The soft foam knob on a reel's handle needs a hard core that spins freely on a fixed steel spindle. From the handle arm's face, the spindle has a flange 10 mm across and 2 mm high, then tapers from 7 mm to 4 mm at 60 mm, where a 7 mm clip keeps the core on. The foam starts 11 mm from the arm with a flat end about 15.5 mm across. Its blind hole is 9.0 mm at the mouth and narrows by 0.5° a side for 53 mm. A hand may pull sideways with 100 N, centred 55 mm from the arm. Wet hands, salt and sun; one for each of 30,000 reels a year.

Foam can't run on steel or carry a side load at its far end, so the core runs nearly the spindle's full length, to 59.8 mm, past the point where the hand pulls. I mould it in glass-filled PBT, which is stiff and hardly swells when wet, so the running fit stays.

The bore follows the spindle's taper with 0.1 mm clearance a side. That taper also lets the mould's core pin out. The stem tapers by 0.5° a side outside, like the foam's hole, and leaves about 0.05 mm a side for adhesive. Its wall grows from 1.0 mm near the arm to 1.9 mm at the tip.

A 15.5 mm collar gives the foam a flat stop. It is hollowed 5 mm deep around the stem, because a solid ring there would sink as it cools. A 10.3 mm recess under the collar covers the spindle's flange.

CAD program (CadQuery, mm):

```python
"""Knob core. Turns on the spindle, and carries the soft knob to beyond its middle."""

import math

import cadquery as cq

DRAFT = 1
PLAY = 0.2
COLLAR_L = 11
NECK_D = 15.5
SPINDLE_D = (7, 4)
SPINDLE_L = 60
SPINDLE_FLANGE = (10, 2)
CORE_D = 8.9


def turned(profile):
    """Revolves (diameter, z) points about z."""
    points = [(d / 2, z) for d, z in profile]
    return cq.Workplane("XZ").polyline(points).close().revolve(360, (0, 0, 0), (0, 1, 0))


def post(d, z0, z1, draft=0):
    """A round post from z0 to z1, narrowing by the draft."""
    end_d = d - 2 * abs(z1 - z0) * math.tan(math.radians(draft))
    return turned([(0, z0), (d, z0), (end_d, z1), (0, z1)])


(root, tip), seat = SPINDLE_D, SPINDLE_FLANGE[1] + PLAY

neck = post(NECK_D, COLLAR_L, 4.5, draft=DRAFT).edges("<Z").fillet(0.6)

result = (
    post(12.5, 4.5, PLAY, draft=DRAFT)
    .union(neck)
    .cut(post(NECK_D - 3, COLLAR_L, 6, draft=DRAFT))
    .union(post(CORE_D + 0.08, 6, SPINDLE_L - PLAY, draft=0.5))
    .cut(post(SPINDLE_FLANGE[0] + 0.3, PLAY, seat))
    .cut(turned([(0, seat), (root + PLAY, seat), (tip + PLAY, SPINDLE_L), (0, SPINDLE_L)]))
)
```
